This piece presses a felt ring against the end of a turning sleeve, to brake a roll of cover tape.

- Datum: the face that carries the felt, on the spindle's axis; z away from the sleeve, mm.
- The felt, 32 across, is glued to it.
- The spindle is 11.96 across with a flat 5.0 from its axis, from z −2 to 6; beyond that it is 8 across.
- A spring of 15 outside diameter pushes on the other face with up to 31 N. Its nut is adjustable, so the spring's seat may lie where it suits.
- The sleeve has a skirt of 46 bore that reaches to z 3.
- To change rolls, a hub with a 50 bore is drawn off over this piece.
- Drag on it: 0.1 N·m. Yearly number 150.

The disc must slide on the spindle but not turn with the sleeve, so its bore has the spindle's D shape. Laser cutting makes that bore and the rim in one pass from 8 mm 6061 plate; a round bore would need a key or pin as well.

The play is 0.15 mm at the flat, enough to slide freely. The drag puts about 0.1 N·m / 3.3 mm = 30 N on the edge of the flat, which is little over the 6 mm of length that engages. The bore alone doesn't keep the disc from tipping: with 0.34 mm of play across the spindle over those 6 mm, it could lean by about 3°. The spring holds it square, as it presses the felt flat against the sleeve's end.

At 45 mm across it stands clear inside the turning skirt, with 0.5 mm all round, and shields the felt from dust. The 50 mm hub still passes over it, so a roll can be changed without touching the brake's setting.

The model, in CadQuery:

```python
"""Brake disc."""

import cadquery as cq

FLAT_AT = 5
COVER_PRESSER_T = 8
BRAKE_DISC_D = 45


def d_bore(play):
    """Section of a bore for a 12 mm shaft with a flat."""
    return (
        cq.Sketch()
        .circle(6 + play)
        .push([(0, -FLAT_AT - play - 2 / 2)])
        .rect(12, 2, mode="s")
        .reset()
    )


bore = cq.Workplane("XY").placeSketch(d_bore(0.15)).extrude(COVER_PRESSER_T)

result = (
    cq.Workplane("XY")
    .circle(BRAKE_DISC_D / 2)
    .extrude(COVER_PRESSER_T)  # it enters the sleeve's skirt
    .cut(bore)
)
```
